- This is the handle that the user holds while cranking a small bench-top slip roll. It must turn freely on its spindle, once for each turn of the crank, at about 30 rpm.
- Datum: the face of the spindle's collar, 10 mm in diameter, next to the crank arm.
- From there the steel spindle is 7.8 mm in diameter and 40.3 mm long. A washer of 10 mm diameter and a screw head of 9.5 mm close its end, together 4.7 mm high. The palm must not touch them.
- At its lowest the spindle's axis is 41.5 mm above the bench. Keep at least 32 mm free under the grip for knuckles.
- Load: up to 110 N across the spindle.
- Surroundings: oily hands, dry and unheated workshops.
- 2,000 pieces a year.

Pressed black phenolic suits a handle that meets oily hands and runs directly on steel. The load on the bore is only 110 / (40 × 7.8) = 0.35 MPa, so no separate bush is needed.

The bore is 8 mm for a length of 40, which leaves 0.2 mm of play on the spindle and 0.3 mm along it. It is cored in the mould and then drilled straight, since a drafted hole would bear at one end only. Beyond it, a recess 11 wide and 8.5 deep sinks the screw head about 3.5 mm below the end. That makes the grip 48.5 long.

Outside, it swells from 14 mm at the crank arm to 17.2, then carries 32 small ribs for hold. The mould parts where the ribs begin: the cone draws one way, and the ribs, with 0.6° of draft, the other. Over the ribs it measures 18 mm, so 41.5 − 9 = 32.5 mm stays free for knuckles.

CAD program (CadQuery, mm):

```python
"""Grip. Its origin is the small end; the mould parts where the ribs begin."""

from math import radians, tan
import cadquery as cq

EDGE = 0.5  # chamfer on the bore's mouth at the small end
GRIP_L, GRIP_CONE_L = 48.5, 28.5
GRIP_NECK_D, GRIP_BELLY_D, GRIP_END_R = 14, 17.2, 2
GRIP_D, GRIP_RIBS, GRIP_RIB_D = 18, 32, 1.2
GRIP_DRAFT = 0.6
GRIP_BORE = 8
GRIP_BEARING_L = 40
GRIP_RECESS_D = 11

slope = tan(radians(GRIP_DRAFT))
bore, recess = GRIP_BORE / 2, GRIP_RECESS_D / 2
rim = (GRIP_BELLY_D / 2 - (GRIP_L - GRIP_CONE_L) * slope, GRIP_L)
rib_l = GRIP_L - GRIP_CONE_L - GRIP_END_R

grip = (
    cq.Workplane("XZ")
    .polyline([(bore, EDGE), (bore + EDGE, 0), (GRIP_NECK_D / 2, 0), (GRIP_BELLY_D / 2, GRIP_CONE_L), rim,
               (recess + (GRIP_L - GRIP_BEARING_L) * slope, GRIP_L), (recess, GRIP_BEARING_L),
               (bore, GRIP_BEARING_L)])
    .close()
    .revolve(360, (0, 0, 0), (0, 1, 0))
    .faces(">Z")
    .edges(cq.selectors.RadiusNthSelector(-1))
    .fillet(GRIP_END_R)
)

# the seam of each rib faces the axis, inside the body
rib = cq.Solid.makeCone(GRIP_RIB_D / 2, GRIP_RIB_D / 2 - rib_l * slope, rib_l).rotate(
    cq.Vector(0, 0, 0), cq.Vector(0, 0, 1), 180
)
ribs = (
    cq.Workplane("XY", origin=(0, 0, GRIP_CONE_L))
    .polarArray((GRIP_D - GRIP_RIB_D) / 2, 0, 360, GRIP_RIBS)
    .eachpoint(lambda loc: rib.moved(loc), useLocalCoordinates=True)
)

result = grip.union(ribs)
```
